This part joins a pneumatic wrist to the lower end of a robot's hollow arm. Datum: the arm's end face, at the middle of its 40 by 58 mm outline. The arm's inside is 34 by 42.5 mm, centred 3.75 mm forward, with side walls of 3 mm. The wrist's cylinder, 62 mm square, has its top 39 mm below the datum, centred, with M8 threads on a 48 mm square; it must be free to shift 0.5 mm each way until it is lined up. Two side plates, 60 mm deep with their middle 3 mm behind the datum, end 26 mm below it. Their inner faces there are 62.6 mm apart, and they hang from this part. Eight lines of 4 mm come down the arm and must get out to the rear above the cylinder. The load is 10 kg, 105 mm forward and 214 mm down, accelerated at 6.4 m/s² upward and 5 m/s² sideways.

Three neighbours meet here in three sizes, so I mill one block of 6061-T6 in three steps. A spigot, 33.6 by 42.1 mm, goes 45 mm up into the arm, with 0.2 mm of play for the extrusion. Eight M4 screws through the arm's sides hold it. In a lift the load bends the joint with 10 × 16.2 × 0.105 = 17 N m, which the long spigot spreads.

The middle is a flange, 74 by 66 by 26 mm, on which arm and side plates butt. Below it a tongue, 62.6 mm wide and 13 mm high, fits between the side plates and takes two M5 screws from each.

Four 9 mm holes let the M8 screws float 0.5 mm, and the cylinder with them fore and aft. Sideways it meets the side plates after (62.6 − 62) / 2 = 0.3 mm, 0.2 mm short of the need: before this part is made, its tongue and the gap between the plates must both grow to 63 mm. The screws' heads are sunk 9 mm because the arm's walls partly cover them; they are tightened before the arm goes on.

The lines come down a 22 mm bore. The cylinder closes it below, so a 23 mm slot through the tongue leads them out behind.

The model, in build123d:

```python
"""Wrist flange. The datum, the middle of the arm's end face, is at (0, -271, 395); z is up and -y is forward."""

import math
from collections import Counter
from build123d import *

X = Vector(1, 0, 0)
Z = Vector(0, 0, 1)
CUT = Mode.SUBTRACT
BOTH = (-1, 1)
PITCH = {3: 0.5, 4: 0.7, 5: 0.8, 6: 1.0, 8: 1.25, 10: 1.5}
CLEAR = {3: 3.4, 4: 4.5, 5: 5.5, 6: 6.6, 8: 9, 10: 11}
COUNTERBORE = {4: 8, 5: 10, 6: 11, 8: 14}
GUIDE = {  # ball guides HGH20CA and HGH15CA
    20: dict(rail=(20, 17.5), seat=9, counterbore=9.5, hole=6, block=(77.5, 44, 30), steel=50.5, holes=(36, 32), screw=5, thread=6, nipple=(8, 12, 24)),
    15: dict(rail=(15, 15), seat=9.7, counterbore=7.5, hole=4.5, block=(61.4, 34, 28), steel=39.4, holes=(26, 26), screw=4, thread=5, nipple=(5, 5.3, 20))}
RAM_Y = (-128, 879)
HEAD_Y = (-148, RAM_Y[0])
STAGE_Y = (-214, HEAD_Y[0] - GUIDE[20]["block"][2])
ARM_X, ARM_Y, ARM_Z = (-20, 20), (-300, STAGE_Y[0] - GUIDE[15]["block"][2]), (395, 1372)
ARM_SIDE, ARM_FACE, ARM_BEAD = 3, 4, (12, 11.5)  # walls, and the beads in the rear corners that take the screws
ARM_ROOM = (ARM_X[0] + ARM_SIDE, ARM_X[1] - ARM_SIDE), (ARM_Y[0] + ARM_FACE, ARM_Y[1] - ARM_BEAD[1])
ARM_MID = sum(ARM_Y) / 2
BORE_Y = -273
FLANGE, FLANGE_Z, TONGUE_Z, SPIGOT_TOP, FLANGE_BORE = (74, 66), (369, ARM_Z[0]), 356, 440, 22
WRIST_FACE = 36
CYLINDER_SIDE = 62
CYLINDER_HOLES = 48
TONGUE_HALF = CYLINDER_SIDE / 2 + 0.3


def at(point, way=Z, side=None):
    """A place with its z along way and its x along side."""
    return Location(Plane(point, x_dir=side, z_dir=way))


def plan(z):
    """Sketch in x, y."""
    return Plane.XY.offset(z)


def size(span):
    return span[1] - span[0]


def mid(span):
    return sum(span) / 2


def about(centre, width):
    return centre - width / 2, centre + width / 2


def grown(span, by):
    return span[0] - by, span[1] + by


def square(side):
    return [(i * side / 2, j * side / 2) for i in BOTH for j in BOTH]


def outline(corners):
    """A face through corners (u, v) or (u, v, radius)."""
    points, ends = [Vector(*c[:2]) for c in corners], []
    for k, (corner, p) in enumerate(zip(corners, points)):
        a, b = (points[k - 1] - p).normalized(), (points[(k + 1) % len(points)] - p).normalized()
        r, half = sum(corner[2:]), math.acos(a.dot(b)) / 2
        ends.append([p + a * r / math.tan(half), p + (a + b).normalized() * (r / math.sin(half) - r), p + b * r / math.tan(half)] if r else [p])
    edges = []
    for before, end in zip(ends[-1:] + ends, ends):
        edges += [Edge.make_line(before[-1], end[0])] if (before[-1] - end[0]).length > 1e-6 else []
        edges += [Edge.make_three_point_arc(*end)] if len(end) > 1 else []
    face = Face(Wire(edges))
    return face if face.normal_at().Z > 0 else -face


def patch(u, v, r=0):
    """A rectangle over two spans."""
    return outline([(u[0], v[0], r), (u[1], v[0], r), (u[1], v[1], r), (u[0], v[1], r)])


def slit(a, b, width):
    """A round-ended slot from a to b."""
    a, b = Vector(*a), Vector(*b)
    along = (b - a).normalized() * width / 2
    across = Z.cross(along)
    return outline([(p.X, p.Y, width / 2) for p in (a - along - across, b + along - across, b + along + across, a - along + across)])


def prism(plane, faces, length, mode=Mode.ADD, taper=0):
    """Extrudes one face or several from a plane."""
    extrude([plane * f for f in (faces if isinstance(faces, list) else [faces])], length, dir=plane.z_dir, taper=taper, mode=mode)


def rods(points, way, d, length, mode=Mode.ADD):
    """Round bosses or holes that start at points and run along way."""
    with Locations(*[at(p, way) for p in points]):
        Cylinder(d / 2, length, align=(Align.CENTER, Align.CENTER, Align.MIN), mode=mode)


def threads(points, way, d, depth, through=False):
    """Tapped holes along way; a blind one has its core drilled three pitches deeper."""
    rods(points, way, d, depth, CUT)
    if not through:
        rods(points, way, d - PITCH[d] if d != 8 else 6.8, depth + 3 * PITCH[d], CUT)


def countersinks(points, way, d, depth):
    """Clearance holes with a seat for ISO 10642 heads."""
    rods(points, way, CLEAR[d], depth, CUT)
    with Locations(*[at(p, way) for p in points]):
        Cone(1.12 * d + 0.1, CLEAR[d] / 2, 1.12 * d + 0.1 - CLEAR[d] / 2, align=(Align.CENTER, Align.CENTER, Align.MIN), mode=CUT)


class Screws:
    """A set of like screws: the body that carries them, the way their heads face, and where the heads bear."""

    KINDS = {"cap": ("ISO4762", "Cap screw"), "button": ("ISO7380", "Button screw"), "sunk": ("ISO10642", "Countersunk screw"), "hex": ("ISO4017", "Hexagon bolt")}
    sets, counts = [], Counter()

    def __init__(self, kind, d, length, body, way, seats):
        self.kind, self.d, self.length, self.body, self.way, self.seats = kind, d, length, body, way, [Vector(p) for p in seats]
        self.bought, self.name = (f"{word} M{d}x{length}" for word in self.KINDS[kind])
        self.copies = [f"{self.name}-{self.counts[self.name] + k + 1}" for k in range(len(seats))]
        self.counts[self.name] += len(seats)
        self.sets.append(self)

    def below(self, depth):
        return [p - self.way * depth for p in self.seats]

    def clear(self, sink=0):
        """Their clearance holes, counterbored by sink."""
        if self.kind == "sunk":
            return countersinks(self.seats, -self.way, self.d, self.length)
        rods(self.seats, -self.way, CLEAR[self.d], self.length, CUT)
        if sink:
            rods(self.seats, self.way, COUNTERBORE[self.d], sink, CUT)

    def tap(self, through=0):
        """Their tapped holes: blind, or through as far below the heads as given."""
        threads(self.seats, -self.way, self.d, through or self.length + math.ceil(2 * PITCH[self.d]), bool(through))

    def step(self):
        return put(*self.copies, way=self.way, travel=self.length + 12)


def put(*copies, way=Z, travel=60):
    return {"put": list(copies), "from": [round(v, 4) for v in way], "travel": travel}


S = Screws
SPIGOT_SCREWS = [S("sunk", 4, 10, "arm", s * X, [(s * ARM_X[1], BORE_Y + k, z) for k in (-13, 13) for z in (411, 430)]) for s in BOTH]
TONGUE_SCREWS = [S("sunk", 5, 16, "arm", s * X, [(s * WRIST_FACE, ARM_MID + k, mid((TONGUE_Z, FLANGE_Z[0]))) for k in (-14, 14)]) for s in BOTH]
CYLINDER_SCREWS = S("cap", 8, 45, "arm", Z, [(x, ARM_MID + y, FLANGE_Z[1] - 9) for x, y in square(CYLINDER_HOLES)])


def arm_spigot():
    """0.2 clear all round, for the extrusion's tolerance."""
    return patch(*(grown(span, -0.2) for span in ARM_ROOM), 3)


def flange_slot():
    return slit((0, BORE_Y), (0, BORE_Y + 42), FLANGE_BORE + 1)


def flange_tongue():
    return patch(about(0, 2 * TONGUE_HALF), about(ARM_MID, CYLINDER_SIDE), 1)


with BuildPart() as flange:
    prism(plan(FLANGE_Z[0]), patch(about(0, FLANGE[0]), about(ARM_MID, FLANGE[1]), 3), size(FLANGE_Z))
    prism(plan(FLANGE_Z[1]), arm_spigot(), SPIGOT_TOP - FLANGE_Z[1])
    prism(plan(TONGUE_Z), flange_tongue(), FLANGE_Z[0] - TONGUE_Z)
    # The tubes come down the bore and leave by the slot behind
    rods([(0, BORE_Y, TONGUE_Z)], Z, FLANGE_BORE, SPIGOT_TOP - TONGUE_Z, CUT)
    prism(plan(TONGUE_Z), flange_slot(), FLANGE_Z[0] - TONGUE_Z, CUT)
    CYLINDER_SCREWS.clear(sink=9)
    for screws in (*SPIGOT_SCREWS, *TONGUE_SCREWS):
        screws.tap()

result = flange.part
```
